- Job: lead a robot's cable trunk, about 30 mm thick, up through a greased gear unit and keep grease and cables apart. The trunk twists and rubs as the robot turns, and wants at least 85 mm of clear width.
- Datum: underside of the gear unit's output carrier, z up, in mm. The carrier has four M6 threads on Ø134 and a Ø110 bore from z 0 to 61.
- From z 62 to 152 a sleeve with a Ø114 bore spins round the tube at up to 730 rpm.
- Above it the robot's deck has a Ø110 bore from z 178 to 202. Deck and carrier turn together with the tube.
- The deck's top can be wet.
- Quantity: 1,500 a year.

Grease must be held at two places, the carrier and the deck, while the sleeve between them spins freely. One straight tube does this, turned from thick aluminium tube.

Its outside is Ø109.8, which slides into both Ø110 bores and leaves 2.1 mm to the spinning sleeve. An O-ring groove lies at z 40 in the carrier and another at z 190 in the deck. Each groove leaves a 2 mm gap for a 2.5 mm cord, a squeeze of 20%.

The Ø98 bore gives the trunk room to twist and still leaves 4 mm of wall under the grooves. Hard anodising, 30 µm thick, resists the rubbing cables. The bore's two mouths are rounded to a 3 mm radius, because a plain 0.5 mm chamfer has hard corners that can chafe through the insulation; the wall at the top is 5.9 mm thick and has room for it. A Ø150 flange, 8 mm thick, takes the four M6 screws from below. The top ends 10 mm above the deck, so water lying there does not run in.

The model, in FreeCAD:

```python
"""Guide tube."""

import math

import FreeCAD as App
import Part
from FreeCAD import Vector

SLIP_PLAY = 0.2  # d9 spigot between two machined pieces
LEAD = 0.5  # lead-in chamfer
CLEARANCE = {3: 3.4, 4: 4.5, 5: 5.5, 6: 6.6, 8: 9, 10: 11, 12: 13.5, 16: 17.5}


def evenly(count):
    return [(k + 0.5) * 360 / count for k in range(count)]


def sin(angle):
    return math.sin(math.radians(angle))


def cos(angle):
    return math.cos(math.radians(angle))


REDUCER_LENGTH = 122
CORD_GROOVE = (3.4, 2)
DECK_BOTTOM = 272
DECK_TOP = 352
GEAR_ROOM_TOP = 328
GUIDE_D, GUIDE_BORE, GUIDE_TOP = 110, 98, 362
BOLT_SIZE, BOLT_CIRCLE, BOLT_ANGLES = 6, 134, evenly(4)

GUIDE_FOOT = DECK_BOTTOM - REDUCER_LENGTH
GUIDE_FLANGE_D = 150
GUIDE_FLANGE, GUIDE_SEALS = 8, (40, (GEAR_ROOM_TOP + DECK_TOP) / 2 - GUIDE_FOOT)
GUIDE_MOUTH = 3  # radius at both ends of the bore, where the trunk rubs

top = GUIDE_TOP - GUIDE_FOOT
bottom = -GUIDE_FLANGE
flange_r = GUIDE_FLANGE_D / 2
tube_r = (GUIDE_D - SLIP_PLAY) / 2
groove_r = GUIDE_D / 2 - CORD_GROOVE[1]
bore_r = GUIDE_BORE / 2
mouth_r = bore_r + GUIDE_MOUTH

# The outside as (r, z), from the lower mouth of the bore to the upper one
outside = [
    (mouth_r, bottom),
    (flange_r - LEAD, bottom),
    (flange_r, bottom + LEAD),
    (flange_r, -LEAD),
    (flange_r - LEAD, 0),
    (tube_r, 0),
]
for z in GUIDE_SEALS:
    low, high = z - CORD_GROOVE[0] / 2, z + CORD_GROOVE[0] / 2
    outside += [
        (tube_r, low - LEAD),
        (tube_r - LEAD, low),
        (groove_r, low),
        (groove_r, high),
        (tube_r - LEAD, high),
        (tube_r, high + LEAD),
    ]
outside += [(tube_r, top - LEAD), (tube_r - LEAD, top), (mouth_r, top)]

# The bore, with its rounded mouths
bend = GUIDE_MOUTH * cos(45)
upper_mouth = Part.Arc(
    Vector(mouth_r, 0, top),
    Vector(mouth_r - bend, 0, top - GUIDE_MOUTH + bend),
    Vector(bore_r, 0, top - GUIDE_MOUTH),
)
bore = Part.LineSegment(Vector(bore_r, 0, top - GUIDE_MOUTH), Vector(bore_r, 0, bottom + GUIDE_MOUTH))
lower_mouth = Part.Arc(
    Vector(bore_r, 0, bottom + GUIDE_MOUTH),
    Vector(mouth_r - bend, 0, bottom + GUIDE_MOUTH - bend),
    Vector(mouth_r, 0, bottom),
)

edges = Part.makePolygon([Vector(r, 0, z) for r, z in outside]).Edges
edges += [upper_mouth.toShape(), bore.toShape(), lower_mouth.toShape()]
section = Part.Face(Part.Wire(edges))
piece = section.revolve(Vector(0, 0, 0), Vector(0, 0, 1), 360)

# Bolt holes through the flange
holes = [
    Part.makeCylinder(
        CLEARANCE[BOLT_SIZE] / 2,
        GUIDE_FLANGE + 0.5,
        Vector(BOLT_CIRCLE / 2 * cos(a), BOLT_CIRCLE / 2 * sin(a), bottom),
    )
    for a in BOLT_ANGLES
]

result = piece.cut(holes)
Part.show(result)
```
